- Running surface of an AGV drive wheel, 200 mm across and 63 mm wide.
- It sits for good on a phosphated steel rim, 154 mm across and 63 mm wide. The rim has three grooves, 5 mm wide and 1.5 mm deep, at 10 mm pitch about its middle.
- Carries 5.9 kN, and 11.8 kN when the other wheel lifts.
- Passes on up to 100 Nm of drive torque, at speeds up to 2.1 m/s.
- Turns on the spot under full load, which scrubs it sideways.
- Dusty indoor concrete, mopped daily; it should not mark the floor.
- Yearly need: 600.

Load, scrub and clean floors point to polyurethane, at 90 Shore A: firm enough for 600 kg, soft enough to grip concrete. A weighed charge is pressed and cured directly on the rim, which the mould centres by its bore. Before that, the rim's seat and grooves are blasted to bare steel and coated with a bonding agent for polyurethane: the grooves run round the rim, so only the bond keeps the tread from turning on it. There is no separate fitting step.

Between rim and floor it is 23 mm thick. I estimate that it gives 1.6 mm under 5.9 kN, about 7% of its thickness; heating over long runs is still to be tested.

The compound fills the rim's grooves and forms three ribs, which hold against sideways scrub. Drive torque alone asks little of the bond: 100 Nm at 77 mm radius is 1.3 kN. Most of it passes near the floor contact, which is about 36 mm long and 63 mm wide. Were it all to pass there, over some 2,200 mm², it would be 0.6 MPa; a sound bond holds several.

The face is flat, to spread the load over the full width. Its edges are rounded by 2 mm, so they do not chip on floor joints.

The part in CadQuery (millimetres):

```python
"""Tread."""

import cadquery as cq

WHEEL_D, TREAD_W, TRACK = 200, 63, 293
CASE_X = 68
WHEEL_IN, WHEEL_OUT = (TRACK - TREAD_W) / 2 - CASE_X, (TRACK + TREAD_W) / 2 - CASE_X
RIM_D = 154
RIM_GROOVE_W, RIM_GROOVE_DEPTH, RIM_GROOVE_PITCH = 5, 1.5, 10  # they key the tread
RIM_GROOVES = [(RIM_D - 2 * RIM_GROOVE_DEPTH, z - RIM_GROOVE_W / 2, z + RIM_GROOVE_W / 2)
               for z in ((WHEEL_IN + WHEEL_OUT) / 2 + k * RIM_GROOVE_PITCH for k in (-1, 0, 1))]
TREAD_R = 2

tread = (
    cq.Workplane("XZ")
    .moveTo(RIM_D / 2, WHEEL_IN)
    .rect((WHEEL_D - RIM_D) / 2, TREAD_W, centered=False)
    .revolve(360, (0, 0, 0), (0, 1, 0))
    .edges(cq.selectors.RadiusNthSelector(-1))
    .fillet(TREAD_R)
)
for d, z0, z1 in RIM_GROOVES:
    tread = tread.union(
        cq.Workplane("XY", origin=(0, 0, z0)).circle(RIM_D / 2).circle(d / 2).extrude(z1 - z0)
    )

result = tread
```
